This lid closes the near side of a chip conveyor's coolant tank and carries the level switch, which must stay put. Sizes are in mm: x from the conveyor's centre plane to the near side, y rearward from the tank's front.

It lies on a level deck, over an opening at x = 90 to 240, y = 40 to 610. A flat rim at x = 264 to 282 can take fixings. Other lids end at x = 58 and begin at y = 638. The conveyor's incline leans forward over the rear edge at 60°, and meets deck level at y = 641.

The switch's probe, 16 across, hangs at (140, 290). Its clamp has two M5 holes, 36 to each side in x. A spare G1 socket, 54 outside, stands at (125, 462). All this weighs about 1 kg. Emulsion splashes from below. We need 200 a year.

A flat lid does all that is asked: cover the opening, and hold switch and socket. It is laser-cut from S235, 3 mm thick, and painted once its fittings are welded on.

At 219 × 634 mm it overlaps the opening by at least 26. It stays 2 off the other lids and 3 off the incline. Because the incline leans over the rear edge, the lid slides in from the front. Two M5 screws through 5.5 holes at x = 272 then hold it on the rim, so the switch can't shift.

The probe's hole of 18 leaves 1 all round. The clamp's two holes lie over the opening, so their nuts have room under the sheet. The port's hole of 36 clears the G1 thread of 33.25, and leaves the socket a ring 9 wide to stand on.

The part in OpenSCAD (millimetres):

```openscad
// Near lid.

$fn = 96;

CLEAR_5 = 5.5;  // clearance hole of an M5 screw, ISO 273
SHEET = 3;
TANK_X = [-412, 288];
LID_SEAM_X = 58;
LID_END = 636;
LID_INSET = 9;
LID_GAP = 2;
LID_R = 2;
LID_EDGE = TANK_X[1] - LID_INSET;
LID_SCREW_X = 272;
LID_SCREWS = [[LID_SCREW_X, 18], [LID_SCREW_X, 580]];
SWITCH_AT = [140, 290];
SWITCH_SCREWS = [-36, 36];
PROBE_HOLE = 18;
PORT_AT = [125, 462];
PORT_HOLE = 36;

PROBE_SCREWS = [for (x = SWITCH_SCREWS) SWITCH_AT + [x, 0]];

// A rectangle from corner to corner, with rounded corners.
module rectangle(from, to, radius) {
    translate(from + [radius, radius])
        offset(r = radius)
            square(to - from - 2 * [radius, radius]);
}

module holes(diameter, places) {
    for (place = places)
        translate(place)
            circle(d = diameter);
}

linear_extrude(SHEET)
    difference() {
        rectangle([LID_SEAM_X + LID_GAP, LID_GAP], [LID_EDGE, LID_END], LID_R);
        holes(PROBE_HOLE, [SWITCH_AT]);
        holes(CLEAR_5, PROBE_SCREWS);
        holes(PORT_HOLE, [PORT_AT]);
        holes(CLEAR_5, LID_SCREWS);
    }
```
